- The only push button of a household robot. A finger presses it from above and it works a small switch underneath.
- Heights are from the underside of the shell's top wall, positive upward.
- Shell: wall 2.2 mm thick, with a round 17 mm hole.
- Switch, on the hole's axis: stem 3.5 mm across, top at -1.8 mm; it moves 0.25 mm and takes 5.1 N. Its 6 x 6 mm body ends at -3.3 mm.
- Free room under the wall: 30 mm across.
- The button must not fall out when the robot is turned over, and must never hold the switch down.
- It is put in from inside, before the switch's board.
- Damp hands, wet surroundings. 30,000 a year.

The button has to be trapped, yet float. It is a hollow ABS cap, 16.4 mm across, which leaves 0.3 mm all round in the hole. A 20 mm flange below is too wide to pass the hole. The flange's top lies 0.4 mm under the shell, so the shell can't press the button onto its switch.

The top stands 0.6 mm above the shell. After the 0.25 mm stroke it is still 0.35 mm proud, so the finger doesn't bottom on the shell first.

A cross of 1.1 mm ribs stiffens the 1.5 mm roof and carries the push to the centre. There it ends in a smaller cross, 4 mm wide, that rests on the stem. The part is moulded with a straight draw and gated at the flange, where the mark is hidden.

Nothing seals the 0.3 mm gap round the button, so water from a damp hand can run through it onto the switch and its board. The board's designer is therefore asked for two things. The switch is to be a type sealed to IP67, with the 6 x 6 mm body, stem, height, stroke and force given above. The board is to be lacquered on both sides after soldering, with the stem and the connector's contacts kept clear. The button is drawn to rest on that switch's stem.

The part in OpenSCAD (millimetres):

```openscad
// Button. Lies on its switch by a cross of ribs, with play under the shell so that it never holds the switch down.
// The underside of the shell's top wall is at z = 63.8 here, not at 0.

$fn = 96;
eps = 0.01;

Z_TOP = 66;
BUTTON_D = 17;
WALL = 2.2;
RIB_DRAFT = 0.6;
WIDE_PLAY = 0.3;
Z_CEILING = Z_TOP - WALL;
BOARD_T = 1.6;
Z_PANEL = 55.4;
SWITCH_H = 5;  // a sealed type, since water can pass the gap round the button
KEY_PLAY = 0.4;
Z_BUTTON = Z_CEILING - KEY_PLAY - 1.2;
Z_PANEL_TOP = Z_PANEL + BOARD_T;

r = BUTTON_D / 2 - WIDE_PLAY;
top = Z_TOP + 0.6;
under = top - 1.5;
round_r = 0.6;

function arc(c, radius, a0, a1, n = 24) =
    [for (i = [0:n]) let (a = a0 + (a1 - a0) * i / n) c + radius * [cos(a), sin(a)]];

// A cross of ribs, true at z0, drawn down to z1 and narrowing by the angle on its way.
// It reaches eps into what lies above z0.
module cross(reach, width, z0, z1, angle = 0) {
    low = 2 * (z0 - z1) * tan(angle);
    high = 2 * eps * tan(angle);
    for (a = [0, 90])
        translate([0, 0, z1])
            rotate([0, 0, a])
                linear_extrude(height = z0 - z1 + eps,
                               scale = [(2 * reach + high) / (2 * reach - low),
                                        (width + high) / (width - low)])
                    square([2 * reach - low, width - low], center = true);
}

module shell() {
    lean = atan(0.1 / (under - Z_BUTTON));  // of the inner wall
    inner_x = r - 1.4 - round_r * (1 - sin(lean)) / cos(lean);
    rotate_extrude()
        polygon(concat(
            [[0, under], [0, top]],
            arc([r - round_r, top - round_r], round_r, 90, 0),
            [[r, Z_BUTTON + 1.2], [r + 1.8, Z_BUTTON + 1.2], [r + 1.8, Z_BUTTON], [r - 1.3, Z_BUTTON]],
            arc([inner_x, under - round_r], round_r, lean, 90)
        ));
}

union() {
    shell();
    cross(r - 1, 1.1, under, Z_BUTTON, RIB_DRAFT);
    cross(2, 1, Z_BUTTON, Z_PANEL_TOP + SWITCH_H);
}
```
